A camera looks down through a cabinet's roof, past a glass filter in a drawer. This part covers the drawer, guides it and keeps room light out. The datum is the lens axis at the roof's top face.

- Drawer: 80.5 mm wide, 15 mm high, sliding on the roof. It reaches from 36 mm in front of the axis to 86 mm behind, and pulls out forward. A fork in its rear end, 59 mm wide and open from 39 mm behind the axis, passes the posts and the cable. Its front plate must stop on this part, 36 mm in front of the axis.
- Foam pad above the drawer: 68 x 76 x 8 mm, to be squeezed to about 5.8 mm. It presses with 0.004 N/mm² at most. Its 36 mm hole, on the lens axis, closes round the tip of the lens's nose, which is 37.5 mm in diameter.
- Lens: its nose enters from above and turns; it is up to 38.4 mm in diameter where it passes.
- Four M3 posts, 20.8 mm high, stand on the roof 47 and 86 mm behind the axis, 24.5 mm to each side. The camera's bracket is screwed to them through this part.
- Camera cable: grommet for a 20 mm hole, 66 mm behind the axis.
- 300 a year.

The drawer needs a lid, two guides and a dark rear end, but an open front. A steel sheet of 1.21 mm, laser-cut and bent down on three sides, gives all of them.

It is 22 mm high outside, so its underside rests on the 20.8 mm posts while the walls reach the roof. Above the 15 mm drawer this leaves 5.8 mm for the foam. The foam pushes up with at most 68 x 76 x 0.004 = 21 N, which the four screws hold.

Inside it is 81.6 mm wide, so the drawer has about 0.5 mm a side and stays in line with the lens. The front edges of lid and walls lie 36 mm before the axis and stop the drawer's plate.

The lens hole is 40 mm. The nose turns in it with 0.8 mm all round, and the foam below shuts out the light that enters there.

At the rear corners the bends leave gaps. The side walls run on until they are level with the rear wall's outer face, to shade them. This shades them from the side only: a slit of 1.2 mm stays open to the rear at each end of the rear wall. The foam on the drawer keeps the light that enters there from the lens.

The model, in OpenSCAD:

```openscad
// Filter housing. x runs rearward from the cabinet's front, z up from the table;
// the lens axis at the roof's top face is at x = AXIS, y = 0, z = TOP.

$fn = 96;
eps = 0.01;

TOP = 502;
T = 1.21;        // sheet of this part; every bend has one thickness inside
COVER_T = 1.52;  // sheet of the camera's bracket, which lies on the lid
BEND = 2 * T;
AXIS = 193;      // optical axis, on the middle plane
CLEAR_3 = 3.4;
HOUSING_X = [157, 286];
HOUSING_W = 84;
HOUSING_H = 22;
DECK = TOP + HOUSING_H;
CABLE_X = 259;
LENS_HOLE = 40;
GROMMET_HOLE = 20;

BRACKET_SCREWS = [for (x = [240, 279], y = [-24.5, 24.5]) [x, y, DECK + COVER_T]];

front = HOUSING_X[0];
rear = HOUSING_X[1];

// Rectangle left of and below the origin, rounded at the origin.
module rounded_corner(run, drop, r) {
    hull() {
        translate([-r, -r]) circle(r);
        translate([-run, -drop]) square([run, drop - r]);
        translate([-run, -drop]) square([run - r, drop]);
    }
}

// Section of a sheet with one bend, its outside faces meeting at the origin.
module fold(run, drop) {
    difference() {
        rounded_corner(run, drop, BEND);
        translate([-T, -T]) rounded_corner(run, drop, BEND - T);
    }
}

// Section of a U between outside faces.
module channel(width, height) {
    for (s = [0, 1])
        mirror([s, 0])
            translate([width / 2, 0])
                fold(width / 2 + eps, height);
}

module pierce(place, d, reach = 4) {
    translate(place) cylinder(d = d, h = 2 * reach, center = true);
}

difference() {
    union() {
        // the side walls run on to shade the rear corners
        difference() {
            translate([front, 0, DECK])
                rotate([90, 0, 90])
                    linear_extrude(rear - front)
                        channel(HOUSING_W, HOUSING_H);
            translate([rear - BEND, -HOUSING_W / 2 - 1, DECK - BEND - T])
                cube([BEND + 1, HOUSING_W + 2, BEND + T + 1]);
        }
        // deck and rear wall
        translate([rear, 0, DECK])
            rotate([90, 0, 0])
                linear_extrude(HOUSING_W - 2 * BEND, center = true)
                    fold(rear - AXIS, HOUSING_H);
    }
    pierce([AXIS, 0, DECK], LENS_HOLE);
    pierce([CABLE_X, 0, DECK], GROMMET_HOLE);
    for (p = BRACKET_SCREWS)
        pierce(p, CLEAR_3);
}
```
